The pump box of a sheet lifter has one face for its controls. The datum is the box's underside at mid-width; y runs across the face, z up.

- Box: 330 mm wide. Its floor has a lip 20 mm high behind this face, and its side walls, 1.5 mm thick, end against the face. This part stays on the box in service.
- Lid: lifts 18 mm, then slides off to the back, under the lifter's bridge. Its front lip ends at z = 179 mm, flush with this face.
- Controls: four 22 mm devices to IEC 60947-5-1, with heads of 29 mm and 38 mm deep behind. One display needs a 31 mm square opening and has a 38 mm square front.
- Hoses rise close behind the face at y = 76 and 110 mm, so no device may sit there.
- Load: firm presses by hand.
- Painted; 200 a year.

Sheet of 1.5 mm DC01, laser-cut and bent once, suits 200 a year: a change to the controls means a new cutting file and no tool.

The panel is 330 mm wide and 178.5 mm high, which leaves 0.5 mm under the lid's lip. Its lower edge is welded to the floor's lip and its sides to the walls. Only the top edge is free, and it would give under a thumb. A 12 mm flange bent inward stiffens it. The flange stops 5 mm short of each end, so it passes inside the side walls.

The four 22.5 mm holes lie in a row at z = 72, from y = −132 to 48, 60 mm apart. That leaves 31 mm between heads for a finger, and keeps the last device clear of the hoses. The display's opening is above the row, at y = −72 and z = 130, where a hand on the buttons does not cover it.

The part in CadQuery (millimetres):

```python
"""Box panel. The control panel, welded to the base; a flange stiffens its free edge. x = 0 is the middle of the box's depth, so the face lies at x = -167 and looks along -x."""

import cadquery as cq

BOX_X = 334
BOX_Y = 330
BOX_H = 195
SHEET = 1.5
BEND_R = 2
COVER_LIP = 16
COVER_SEAM = 0.5
PANEL_FLANGE = 12
PANEL_INSET = 5
PANEL_H = BOX_H - COVER_LIP - COVER_SEAM
BUTTONS, BUTTON_Z, BUTTON_HOLE = (48, -12, -72, -132), 72, 22.5  # 22 mm devices to IEC 60947-5-1
DISPLAY_AT = (-72, 130)
DISPLAY_HOLE = 31

# the bent sheet: face, bend and flange
panel = (
    cq.Workplane("XZ")
    .moveTo(-BOX_X / 2, 0)
    .lineTo(-BOX_X / 2, PANEL_H - BEND_R - SHEET)
    .tangentArcPoint((BEND_R + SHEET, BEND_R + SHEET))
    .lineTo(PANEL_FLANGE - BOX_X / 2, PANEL_H)
    .lineTo(PANEL_FLANGE - BOX_X / 2, PANEL_H - SHEET)
    .lineTo(-BOX_X / 2 + SHEET + BEND_R, PANEL_H - SHEET)
    .tangentArcPoint((-BEND_R, -BEND_R))
    .lineTo(-BOX_X / 2 + SHEET, 0)
    .close()
    .extrude(BOX_Y / 2, both=True)
)

# the flange and its bend stop short of both ends
notches = (
    cq.Workplane("XY", origin=(0, 0, PANEL_H))
    .rarray(1, BOX_Y, 1, 2)
    .rect(BOX_X, 2 * PANEL_INSET)
    .extrude(-(BEND_R + SHEET))
)

buttons = (
    cq.Workplane("YZ")
    .pushPoints([(y, BUTTON_Z) for y in BUTTONS])
    .circle(BUTTON_HOLE / 2)
    .extrude(-BOX_X)
)

display = (
    cq.Workplane("YZ")
    .center(*DISPLAY_AT)
    .rect(DISPLAY_HOLE, DISPLAY_HOLE)
    .extrude(-BOX_X)
    .edges("|X")
    .fillet(1)
)

result = panel.cut(notches).cut(buttons).cut(display)
```
